Last piece of a six-axis arm: it turns with the final wrist joint and carries the tools. Let z be 0 on the tool face and point back to the arm.

Tool side: ISO 9409-1-50-4-M6, that is four M6 on Ø50, a Ø31.5 pilot bore and a Ø6 dowel, with Ø63 outside.

Arm side: the joint's spigot, Ø56.96 and 9 long, enters at z 38. Eight M3x16 countersunk screws hold it radially, 4.5 from that end, the first at 22.5°. A Ø3 pin stands 2.2 proud of it at 11.25°, 3.5 from the end. A silicone band, 9 wide and 2 thick, hides the screws, flush with the Ø78 wrist.

An M8x1 socket, 12 long, screws into the side at z 20, with its leads going inward. Tool wires need Ø12 through the middle.

Loads: 28 N m from the wrist's joints, as a twist about z or a tilt across it, 150 N along the axis. Disinfectant daily. 300 a year.

Tools will be changed here for years, so the threads and the pilot need sound metal. I turn the flange from 6061-T6 bar, drill and notch it, and anodise it against disinfectant. A casting would save little on a piece 38 mm long.

The body is Ø78, in line with the wrist, and steps down to the standard's Ø63 over the last 5 mm. The M6 threads are 11 deep. At a tilt of 28 N m the worst of them pulls 4 x 28 / (4 x 0.05) = 560 N.

At the arm's end a Ø57 seat, 9 deep, takes the spigot, and a notch takes its pin. The countersinks lie in a wall of 8.5 mm under the band. At a tilt of 28 N m each M3 carries at most 4 x 28 / (8 x 0.057) = 246 N.

Between the pilot bore and a Ø32 room behind it stands a 6 mm web with a Ø14 hole for the wires. The side thread runs right through into that room, so the socket's leads join them there. On the bare Ø78 round the socket's flat Ø9 collar would stand 0.26 mm off at its sides, and disinfectant would creep along the thread to the leads. So the collar gets a Ø10 spot face, 0.4 deep, where it lies flat all round. That alone doesn't seal: the socket is set in neutral-curing silicone sealant, on its thread and under its collar, which spares the leads and still lets it be unscrewed.

CAD program (OpenSCAD, mm):

```openscad
// Tool flange. z points back to the arm, but is 0 in the last joint: the tool face lies at z = -90, the arm's end at -52. Angles count from x, which runs through the tool's dowel.

$fn = 96;
eps = 0.01;

JOINT_GAP = 1;  // between two links that turn on each other
KEY_PIN = [3, 6];  // the pin that clocks a spigot in its port: its size, how far it stands out, and how far it lies behind the port's face
KEY_PROUD = 2.2;
KEY_DEEP = 3.5;
RADIAL_SCREWS = 8;

barrel = 78;  // housing: outside diameter, output end
nose = -51;
spigot = 57;  // output flange in the next port: diameter and depth
depth = 9;
band = 2;  // thickness of the band over the radial screws
screw = 3;  // size of the screws
key_angle = 45 / 4;  // where the clocking pin stands between the screws

CLEAR = 3.4;
PITCH = 1;
POINT = 0.36;  // the height of the drill's point over its radius

mouth = nose - JOINT_GAP;  // z of the end face of the port that takes this joint's output
band_width = 9;
band_seat = barrel / 2 - band;

FLANGE_Z = -90;  // ISO 9409-1-50-4-M6
FLANGE_RING_Z = -85;
FLANGE_D = 63;
FLANGE_PCD = 50;
FLANGE_PILOT = 31.5;
TOOL_DOWEL = [16, 9];  // its length, and how deep it sits in the flange
TOOL_WAY = 14;
TOOL_SOCKET_Z = -70;
TOOL_SOCKET_SPOT = [10, 0.4];  // the spot face under the socket's collar: diameter and depth; thread and collar are set in silicone sealant

function toward(a, b, distance) = a + distance * (b - a) / norm(b - a);
function spot(p) = [p[0], p[1]];

// Corners (a, b) or (a, b, chamfer).
function outline(points) = let (n = len(points)) [
    for (k = [0 : n - 1])
        let (p = points[k], here = spot(p))
        each len(p) == 2 ? [here] : [
            toward(here, spot(points[(k + n - 1) % n]), p[2]),
            toward(here, spot(points[(k + 1) % n]), p[2])
        ]
];

// Revolves a half section of (radius, z) corners about Z.
module turned(points) {
    rotate_extrude() polygon(outline(points));
}

// Places round Z that look outward.
module spokes(radius, z, count, start = 0) {
    for (k = [0 : count - 1])
        rotate([0, 0, start + 360 * k / count])
            translate([radius, 0, z])
                rotate([0, 90, 0])
                    children();
}

// Places on the tool face that look toward the tool.
module on_face(pcd, count, start = 0) {
    for (k = [0 : count - 1])
        rotate([0, 0, start + 360 * k / count])
            translate([pcd / 2, 0, FLANGE_Z])
                rotate([180, 0, 0])
                    children();
}

// A blind hole ends in the drill's point.
module blind_hole(d, depth) {
    r = d / 2;
    turned([[0, 1], [r, 1], [r, -depth], [0, -depth - POINT * r]]);
}

module tapped_hole(d, length, pitch) {
    r = d / 2;
    core = r - pitch / 2;
    end = length + 3 * pitch;
    turned([[0, 1], [r, 1], [r, -length], [core, -length], [core, -end], [0, -end - POINT * core]]);
}

module countersunk_hole(d, depth, sink) {
    r = d / 2;
    turned([[0, 1], [sink / 2, 1], [sink / 2, 0], [r, r - sink / 2], [r, -depth], [0, -depth]]);
}

// Countersunk holes round a port, for the screws that hold this joint's spigot.
module port_holes() {
    spokes(band_seat, mouth - band_width / 2, RADIAL_SCREWS, 180 / RADIAL_SCREWS)
        countersunk_hole(CLEAR, band_seat - spigot / 2 + 1, 2.24 * screw + 0.2);
}

module flange_holes() {
    on_face(FLANGE_PCD, 4, 45) tapped_hole(6, 11, PITCH);
    on_face(FLANGE_PCD, 1) blind_hole(6, TOOL_DOWEL[1]);
}

module tool_socket() {
    spokes(barrel / 2 - TOOL_SOCKET_SPOT[1], TOOL_SOCKET_Z, 1, -8) {
        // cuts away all that stands over the collar's seat
        cylinder(d = TOOL_SOCKET_SPOT[0], h = 1);
        translate([0, 0, -25]) cylinder(d = 8, h = 26 - eps);
    }
}

// The notch for the clocking pin, open at the port's face.
module notch() {
    width = KEY_PIN[0] + 0.05;
    out = KEY_PROUD + 0.2;  // how far its round end's centre lies outside the bore
    deep = KEY_DEEP + KEY_PIN[0] / 2 + 0.5;
    rotate([0, 0, key_angle])
        translate([spigot / 2, 0, mouth - deep])
            linear_extrude(deep + 1)
                hull()
                    for (x = [-out, out])
                        translate([x, 0]) circle(d = width);
}

flange_section = [
    [TOOL_WAY / 2, FLANGE_Z + 6],
    [FLANGE_PILOT / 2, FLANGE_Z + 6],
    [FLANGE_PILOT / 2, FLANGE_Z, 0.5],
    [FLANGE_D / 2, FLANGE_Z, 0.5],
    [FLANGE_D / 2, FLANGE_RING_Z],
    [barrel / 2, FLANGE_RING_Z, 0.5],
    [barrel / 2, mouth - band_width],
    [band_seat, mouth - band_width],
    [band_seat, mouth],
    [spigot / 2, mouth, 0.5],
    [spigot / 2, mouth - depth],
    [16, mouth - depth],
    [16, FLANGE_Z + 12],
    [TOOL_WAY / 2, FLANGE_Z + 12, 1]
];

difference() {
    turned(flange_section);
    port_holes();
    flange_holes();
    tool_socket();
    notch();
}
```
